An outdoor lantern hangs on a hidden fixing that the fitter first screws flat to a masonry wall with two 4.8 mm screws; drilled holes may wander 4 mm sideways. The lantern's backplate then goes over two M5 studs, 76 mm apart at one level, and its bosses bear on the fixing 3 mm from the wall. Inside the backplate there is room for 98 by 30 mm. The lantern's load pulls each stud away from the wall with 127 N; a push along the wall instead pulls one stud with 143 N and lifts it with 250 N. The fixing must also conduct, as it is earthed through the bosses. 10,000 a year.

The bosses set the thickness: a flat strip 3 mm thick fills the gap to the wall. It is pierced and blanked from galvanised S250GD steel, which stands the damp and needs no paint that would break the earth path.

The strap is 94 by 22 mm, with rounded corners. Two 5 mm holes, 76 mm apart, take pressed-in studs, so nothing turns when the nuts are tightened from the front. Two slots, 16 by 5.5 mm and 40 mm apart, let each wall screw sit 5 mm to either side.

Bending between stud and wall screw decides the width. With the screw at the slot's inner end the lever is 23.25 mm, and the section beside the slot is 16.5 by 3 mm, or 24.75 mm³. That gives 127 × 23.25 / 24.75 = 119 MPa. The push along the wall gives about 160 there, and 123 with the screws in mid-slot. Holes that wander 4 mm inward still give 150. Plain galvanised DX51D, good for about 140, would fall 20 short at the slot's end, so the strap is of S250GD. This yields at no less than 250 MPa, over 1.5 times the worst stress.

CAD program (CadQuery, mm):

```python
"""Wall strap, of galvanised steel S250GD."""

import cadquery as cq

CLEAR = {3: 3.4, 4: 4.5, 5: 5.5, 6: 6.6, 10: 10.5, 12: 12.5}
STUD_X = 38
STRAP, STRAP_T, STUD_D, SLOT_X, SLOT_L = (94, 22, 7), 3, 5, 20, 16
STRAP_HOLES = [(-STUD_X, 0), (STUD_X, 0)]  # for M5 clinch studs

length, width, corner_r = STRAP

result = (
    cq.Workplane("XY")
    .rect(length, width)
    .extrude(STRAP_T)
    .edges("|Z")
    .fillet(corner_r)
    .faces(">Z")
    .workplane()
    .pushPoints(STRAP_HOLES)
    .hole(STUD_D)
    .faces(">Z")
    .workplane()
    .pushPoints([(-SLOT_X, 0), (SLOT_X, 0)])
    .slot2D(SLOT_L, CLEAR[5])
    .cutThruAll()
)
```
